The outer ring of a greased ball bearing sits in an iron housing and swivels there to follow a crooked shaft. Distances are from the plane of the ball centres.

- Seat: spherical, 52 mm nominal, reaching 8.1 mm each way; ring and seat are paired 0.005 to 0.015 mm tight.
- Swivel: 3° each way.
- Grease arrives in a seat groove 2.5 mm wide, centred 4.65 mm behind the plane.
- Nine 7.938 mm balls on a 38.5 mm circle, with 0.02 mm of radial play shared with the inner ring.
- Cage: 42.9 mm outside diameter.
- Each side takes a seal with a rubber rim 46.5 mm in diameter and 1.3 mm wide, round a 44.4 mm steel disc whose back lies at 6.2 mm.
- Outside each seal turns a 44.6 mm disc, its rim between 7.9 and 8.4 mm.
- Loads: 7.85 kN radial, 1.57 kN thrust either way.

The yearly need is 200,000.

Rolling contact at 7.85 kN calls for hard steel, so the ring is turned from 100Cr6 tube, hardened through and ground. Its outside is a 52 mm sphere, 17 mm wide, which covers the seat and the rims of the turning discs.

The raceway's radius is 0.52 of the ball's diameter. The shoulders are 43.6 mm in bore: that clears the cage by 0.35 mm and leaves a groove 1.4 mm deep to take thrust. They end at 6.2 mm, where the seals' steel discs rest.

Beyond them a 46.2 × 1.3 mm groove squeezes each rubber rim by 0.3 mm on the diameter. The 45.4 mm opening holds the rim in, and leaves 0.4 mm round the turning disc.

Two 1.5 mm grease holes at 4.65 mm pass between raceway and seal shoulder, with webs of 0.8 mm on either side. At 3° of swivel 0.7 mm of a hole's width still meets the groove.

The model, in build123d:

```python
"""Outer ring."""

from build123d import *

GREASE_Z = -4.65
PORT_ANGLE = 119
SPHERE_D = 52
OUTER_W = 17
RECESS_D, OUTER_CHAMFER = 45.4, 0.3
SHOULDER_D, RECESS_Z = 43.6, 6.2  # shoulders that the seals sit against
SNAP_D, SNAP_W, SNAP_ROUND = 46.2, 1.3, 0.3  # grooves that the seals snap into
BALL_D = 7.938
PITCH_D = 38.5
RACE_R, RADIAL_PLAY = 0.52 * BALL_D, 0.02
FEED_D, FEED_ANGLES = 1.5, (PORT_ANGLE, PORT_ANGLE + 180)  # grease holes
OUTER_RACE = (PITCH_D + BALL_D + RADIAL_PLAY / 2) / 2 - RACE_R


def radial(angle, z, radius=0, lean=0):
    """A plane whose normal points away from the shaft's axis."""
    return Plane(Pos(0, 0, z) * Rot(0, 0, angle) * Rot(0, 90 - lean, 0)).offset(radius)


FEED_WAYS = [radial(angle, GREASE_Z) for angle in FEED_ANGLES]
STANDING = (Align.CENTER, Align.CENTER, Align.MIN)

with BuildPart() as ring:
    with BuildSketch(Plane.XZ) as section:
        with Locations((SPHERE_D / 2, 0)):
            Rectangle(SPHERE_D - SHOULDER_D, 2 * RECESS_Z)
            Rectangle(SPHERE_D - RECESS_D, OUTER_W)
        Circle(SPHERE_D / 2, mode=Mode.INTERSECT)
        chamfer(section.vertices().filter_by(lambda v: abs(v.Y) > RECESS_Z + 1 and v.X < RECESS_D / 2 + 1), OUTER_CHAMFER)
        with GridLocations(0, 2 * RECESS_Z + SNAP_W, 1, 2):
            RectangleRounded(SNAP_D, SNAP_W, SNAP_ROUND, mode=Mode.SUBTRACT)
        with Locations((OUTER_RACE, 0)):
            Circle(RACE_R, mode=Mode.SUBTRACT)
    revolve()
    with Locations(FEED_WAYS):
        Cylinder(FEED_D / 2, SPHERE_D, align=STANDING, mode=Mode.SUBTRACT)

result = ring.part
```
